- The metal nose of a motor's power connector: the cable plug screws onto it, and it holds the contact insert.
- Datum: end face of the housing's barrel, z = 0, z outward.
- Plug: nut M58 x 2 over the first 12 mm. Its nose needs a 45 mm opening from the rim to z = -6, with a keyway 6 wide out to radius 24.3. The longest pin ends at z = 8.
- Barrel: bore 51, 29 deep, smooth.
- Insert: 41.9 across, from z = -25 to -11, with a 37.6 foot below and a 4.8 mm key at radius 18. Its O-ring is 43 across when free, at z = -18. A bore circlip 42 x 1.75 holds it.
- An earthing spring presses outward on a 38 mm bore below z = -25.
- The nut's torque must not turn the shell.
- IP65, coolant. 3,000 a year.

Every surface but two and the knurl is round, so the shell is turned from C360 brass tube, which cuts cleanly and conducts well where the earthing spring presses. Nickel plating protects it from coolant.

The spigot is 51.05 across, a press fit in the barrel, and is knurled against the nut's torque. Ahead of the knurl a groove, 48 across, holds an O-ring of 2 mm cord, squeezed to 1.5. The knurl is straight, pitch 1, 51.15 across its crests, from z = -20 to -8. There it stays clear of the keyway, which leaves a wall of only 1.2 mm. A smooth spigot would hold by friction alone, and a bore 0.03 over size with a spigot 0.02 under would leave no press at all. At those sizes the crests still bite 0.05 deep into the aluminium barrel. There are 160, of full height over 10 mm, so they bear on 80 mm². At 100 N/mm² that holds 8 kN, or 200 N m at a radius of 25.5, many times what a hand puts on the nut.

Inside, a 38 mm lip stops the insert and gives the earthing spring its track. The insert's O-ring must pass from a 45 mm mouth into a 42 mm bore and across the circlip's groove. Two cones of about 20° start at 43.8, wider than the free ring, so it runs up against no square edge. It does slide off one, the groove's edge toward the rim, which is still square in the model and must be deburred.

The keyway runs from the rim at z = 12. The longest pin ends at 8, so the plug is turned right 4 mm before anything touches. A notch in the lip clocks the insert.

The model, in CadQuery:

```python
"""Receptacle shell. Threaded nose for the power plug's coupling nut, M58 x 2."""

import math
import cadquery as cq

LEAD_IN = 0.5  # chamfer of the mouth and the spigot
INSERT_CLIP = (1.75, 44.5, 1.85, 5.9, 4.1, 2.5, 7.1)
SHELL_D, SHELL_PITCH, SHELL_L = 58, 2, 12
THREAD_DEPTH, THREAD_ROOT, THREAD_CHAMFER = 1.2, 0.35, 1.5
SHELL_SPIGOT_D, SHELL_SPIGOT_L, SHELL_FIT = 51, 28, 0.05  # a press fit in the barrel
KNURL_D, KNURL_CRESTS, KNURL_DEPTH = 51.15, 160, 0.4  # straight, pitch 1, 90 degree grooves; against the coupling nut's torque
KNURL_FROM, KNURL_TO = -20, -8  # between the O-ring's groove and the keyway
SHELL_GROOVE_D, SHELL_GROOVE_Z = 48, -23  # O-ring ahead of the knurl
MOUTH_D, MOUTH_Z = 45, -6
KEYWAY_W, KEYWAY_R, KEYWAY_TOP = 6, 2, 24.3  # from the rim down: it turns the plug right before any pin touches
INSERT_D, INSERT_L, INSERT_Z, INSERT_PLAY = 42, 14, -25, 0.1
SHELL_LIP_D, INSERT_KEY_W, INSERT_KEY_R = 38, 5, 18
POWER_GROOVE_W = 2.7
INSERT_CLIP_Z = INSERT_Z + INSERT_L + 2 * INSERT_PLAY
INSERT_LEAD_D, INSERT_LEAD_L = 43.8, 2.5  # 20 degree cones lead the insert's O-ring into the bore, and out of the circlip's groove


def tan(degrees):
    return math.tan(math.radians(degrees))


def turned(*outline):
    """A body of revolution about z. Each corner is (diameter, z)."""
    return (
        cq.Workplane("XZ")
        .polyline([(d / 2, z) for d, z in outline])
        .close()
        .revolve(360, (0, 0, 0), (0, 1, 0))
    )


c, spigot, clip = LEAD_IN, SHELL_SPIGOT_D + SHELL_FIT, INSERT_CLIP_Z
near, far = SHELL_GROOVE_Z - POWER_GROOVE_W / 2, SHELL_GROOVE_Z + POWER_GROOVE_W / 2
root, flank = SHELL_D / 2 - THREAD_DEPTH, THREAD_ROOT / 2 + (THREAD_DEPTH + 0.1) * tan(30)
groove = (
    cq.Workplane("XZ")
    .polyline([(root, -THREAD_ROOT / 2), (SHELL_D / 2 + 0.1, -flank), (SHELL_D / 2 + 0.1, flank), (root, THREAD_ROOT / 2)])
    .close()
    .sweep(cq.Wire.makeHelix(SHELL_PITCH, SHELL_PITCH, root), isFrenet=True)
)

shell = turned(
    (SHELL_LIP_D, -SHELL_SPIGOT_L), (spigot - 2 * c, -SHELL_SPIGOT_L), (spigot, 2 * c - SHELL_SPIGOT_L),
    (spigot, KNURL_FROM + c), (KNURL_D, KNURL_FROM + 2 * c), (KNURL_D, KNURL_TO - 2 * c), (spigot, KNURL_TO - c),
    (spigot, 0), (SHELL_D - 2 * THREAD_CHAMFER, 0), (SHELL_D, THREAD_CHAMFER),
    (SHELL_D, SHELL_L - THREAD_CHAMFER), (SHELL_D - 2 * THREAD_CHAMFER, SHELL_L),
    (MOUTH_D + 2 * c, SHELL_L), (MOUTH_D, SHELL_L - c), (MOUTH_D, MOUTH_Z),
    (INSERT_LEAD_D, MOUTH_Z), (INSERT_D, MOUTH_Z - INSERT_LEAD_L),
    (INSERT_D, clip + INSERT_CLIP[2]), (INSERT_CLIP[1], clip + INSERT_CLIP[2]), (INSERT_CLIP[1], clip),
    (INSERT_LEAD_D, clip), (INSERT_D, clip - INSERT_LEAD_L),
    (INSERT_D, INSERT_Z), (SHELL_LIP_D, INSERT_Z),
)
shell = shell.cut(turned((SHELL_GROOVE_D, near), (SHELL_D, near), (SHELL_D, far), (SHELL_GROOVE_D, far)))
for turn in range(-1, round(SHELL_L / SHELL_PITCH) + 1):
    shell = shell.cut(groove.translate((0, 0, turn * SHELL_PITCH)))

# notch that clocks the insert
notch = (
    cq.Workplane("XY", origin=(0, INSERT_KEY_R, INSERT_Z))
    .circle(INSERT_KEY_W / 2)
    .extrude(-(SHELL_SPIGOT_L + INSERT_Z))
)
shell = shell.cut(notch)

# keyway for the plug
keyway = (
    cq.Workplane("XY", origin=(0, KEYWAY_TOP - KEYWAY_W / 2, MOUTH_Z))
    .rect(KEYWAY_W, KEYWAY_W)
    .extrude(SHELL_L - MOUTH_Z)
    .edges("|Z")
    .fillet(KEYWAY_R)
)
shell = shell.cut(keyway)

# grooves of the knurl
notches = (
    cq.Sketch()
    .parray(KNURL_D / 2, 0, 360, KNURL_CRESTS)
    .polygon([(-KNURL_DEPTH, 0), (0.05, -KNURL_DEPTH - 0.05), (0.05, KNURL_DEPTH + 0.05), (-KNURL_DEPTH, 0)])
    .reset()
)
knurl = cq.Workplane("XY", origin=(0, 0, KNURL_FROM)).placeSketch(notches).extrude(KNURL_TO - KNURL_FROM)
shell = shell.cut(knurl)

result = shell
```
